- This is the moving rod of an electric actuator. It pushes and pulls with up to 390 N and stands out about 300 mm at full stroke.
- Outside: slides in a 20.00 mm bronze bush and a lip seal, up to 900 mm/s, in dry dust.
- Ends: a rod-end fitting in front and a piston behind, each with an M18 x 1 male spigot 10 mm long. Their shoulders stand 336.5 mm apart.
- Inside: a 10 mm screw turns at up to 4,500 rpm. A plastic ring on its tip, 16.7 mm across, is steadied by this part and works no nearer than 13.6 mm to either end.
- The ring enters from the rear at assembly.
- An outside rail takes side loads.
- 5,000 are made a year.

A screw has to turn inside, so the rod is a tube. Hard-drawn 304 tube needs only sawing, threading, centreless grinding and hard chrome.

The 17 mm bore does two jobs. It is the core size for an M18 x 1 thread, and it gives the 16.7 mm ring 0.15 mm all round. Each thread is 12 mm deep: 2 mm more than the spigot, and 1.6 mm short of where the ring works.

The outside is ground to 19.92 mm, and 15 µm of chrome brings it to 19.95 mm, which leaves 0.05 mm in the bush. Under the threads the wall is still 0.96 mm, so 390 N on 57 mm² is 7 MPa. Chamfers of 0.3 mm outside protect the seal, and a small one at the thread's mouth leads the ring in.

The part in build123d (millimetres):

```python
"""Rod."""

from build123d import *

STROKE = 300
OVERTRAVEL = 2
EDGE = 0.3
TAP_MOUTH = 0.1
FRONT_SEAT_L = 30
BUMPER_T = 4
BUMPER_FLANGE_T = 2
SOCKET_X = -14.5
SOCKET_HEAD_L = 12
SPIGOT_D = 18
ROD_X = SOCKET_X + SOCKET_HEAD_L
PISTON_X = FRONT_SEAT_L + BUMPER_T - BUMPER_FLANGE_T + STROKE + OVERTRAVEL
ROD_L = PISTON_X - ROD_X
ROD_GROUND_D = 19.92
ROD_BORE, ROD_THREAD_L = 17, 12
CUT = Mode.SUBTRACT
STANDING = (Align.CENTER, Align.CENTER, Align.MIN)


def round_step(d, z0, z1, mode=Mode.ADD):
    with Locations((0, 0, z0)):
        Cylinder(d / 2, z1 - z0, align=STANDING, mode=mode)


def rims(builder, *circles):
    """The round edges about the z axis at each (diameter, z)."""
    return [e for e in builder.edges().filter_by(GeomType.CIRCLE) for d, z in circles
            if abs(2 * e.radius - d) < 1e-3 and (e.arc_center - Vector(0, 0, z)).length < 1e-3]


with BuildPart() as rod:
    round_step(ROD_GROUND_D, 0, ROD_L)
    round_step(ROD_BORE, 0, ROD_L, CUT)
    round_step(SPIGOT_D, 0, ROD_THREAD_L, CUT)
    round_step(SPIGOT_D, ROD_L - ROD_THREAD_L, ROD_L, CUT)
    chamfer(rims(rod, (ROD_GROUND_D, 0), (ROD_GROUND_D, ROD_L)), EDGE)
    chamfer(rims(rod, (SPIGOT_D, 0), (SPIGOT_D, ROD_L)), TAP_MOUTH)  # runs on through the thread's crests, and leads the wear ring in

result = rod.part
```
